Needed: the bracket that hangs a sprung wheel arm under the floor plate of a small cart. 400 a year, half for each side of the cart.

Datum: the hinge axis, at the middle of the arm's hinge tube.
- Floor plate: 3 mm steel, its flat underside 106 above the axis.
- Hinge: a 12 mm pin. Tube with bushes 84 long, plus a 1 mm washer and a retaining clip at its inboard end. The outboard end runs against the bracket.
- Spring rod: M8, upright, 60 behind the axis and 23 outboard. Its head stands on the bracket, in an 18 mm hole in the floor plate. The spring pushes it upward with up to 480 N.
- The floor plate is stiff there only under a 20 mm square post, 25 inboard of the rod.
- The hinge pulls down with up to 290 N and sideways, on the outboard side, with 140 N.
- The axis must return to within 0.2° of square whenever the unit is refitted from below.
- Dry indoor use.

The pin wants support at both ends and the floor plate wants a flat face, so the bracket is a U with two ears. It is laser cut from 5 mm S235, bent, then drilled and reamed in one jig, and zinc plated. Reaming both ears in line removes the bends' error from the pin's fit.

The outboard ear takes the side force: 140 N at 96 mm below the bend is 13.4 N m, or 49 MPa in a section 66 x 5. Below that the ears taper to the pin.

The ears stand 104 mm apart. The 85 mm stack leaves 19 mm for the clip and for the press brake's punch.

A tongue 88 mm wide runs back under the post, so the spring's push reaches something stiff. It has a rod hole on each side, and one bracket serves left and right. Four M6 screws hold it. Two 6 mm dowels, 48 mm apart, set its angle; 0.05 mm of play there is 0.06°.

The model, in CadQuery:

```python
"""Pivot bracket. One fork for both sides, dowelled and screwed under the base; its ears are reamed in line for the pin. Its tongue holds the spring's rod, and bears under a post.

The origin lies on the face that meets the floor plate, midway between the ears: 106 above the hinge axis, and 9.75 inboard of the hinge tube's middle. z points up, and y to the cart's rear."""

import cadquery as cq

THICK = 5
CLEAR = {3: 3.4, 4: 4.5, 5: 5.5, 6: 6.6, 8: 9}  # clearance holes, ISO 273 medium
BASE_Z = 148
LEAD_IN = 0.5
ARM_R = 6
PIVOT_Y = -150
PIVOT_Z = 42
BUSH_BORE = 12
FORK_GAP = 104
FORK_W, FORK_SHOULDER, FORK_EAR, FORK_BOLTS, FORK_TONGUE = 66, 24, 15, (44, 48), (88, 72)
DOWEL_D = 6
DOWELS = [(0, k * FORK_BOLTS[1] / 2) for k in (-1, 1)]
SPRING_OFFSET, SPRING_Y = 33, -90  # from the fork's middle, and along the cart


def corners(size, at=(0, 0)):
    return [(at[0] + i * size[0] / 2, at[1] + j * size[1] / 2) for j in (-1, 1) for i in (-1, 1)]


drop = PIVOT_Z - BASE_Z
tip, half = drop - FORK_EAR, FORK_W / 2

# a sheet that is bent square, with an inside radius of one thickness
inside = (
    cq.Workplane("XY", origin=(0, 0, tip))
    .box(FORK_GAP, FORK_W, -tip - THICK, centered=(True, True, False))
    .edges("|Y and >Z")
    .fillet(THICK)
)
fork = (
    cq.Workplane("XY", origin=(0, 0, tip))
    .box(FORK_GAP + 2 * THICK, FORK_W, -tip, centered=(True, True, False))
    .edges("|Y and >Z")
    .fillet(2 * THICK)
    .cut(inside)
)

outline = (
    cq.Workplane("YZ", origin=(-FORK_GAP, 0, 0))
    .polyline([(-half, 0), (-half, -FORK_SHOULDER), (-FORK_EAR, tip), (FORK_EAR, tip), (half, -FORK_SHOULDER), (half, 0)])
    .close()
    .extrude(2 * FORK_GAP)
    .edges("|X and <Z")
    .fillet(2 * ARM_R)
)
fork = fork.intersect(outline)

tongue = (
    cq.Workplane("XY", origin=(0, 0, -THICK))
    .box(*FORK_TONGUE, THICK, centered=(True, False, False))
    .edges("|Z and >Y")
    .fillet(2 * ARM_R - 1)
)
fork = fork.union(tongue)

for d, places in (
    (CLEAR[6], corners(FORK_BOLTS)),
    (DOWEL_D, DOWELS),
    (CLEAR[8], [(k * SPRING_OFFSET, SPRING_Y - PIVOT_Y) for k in (-1, 1)]),
):
    fork = fork.cut(cq.Workplane("XY").pushPoints(places).circle(d / 2).extrude(-THICK))

for k in (-1, 1):
    ear = cq.Plane(origin=(k * (FORK_GAP / 2 + THICK), 0, drop), xDir=(0, 1, 0), normal=(k, 0, 0))
    fork = fork.copyWorkplane(cq.Workplane(ear)).cskHole(BUSH_BORE, BUSH_BORE + 2 * LEAD_IN, 90, depth=THICK)

result = fork
```
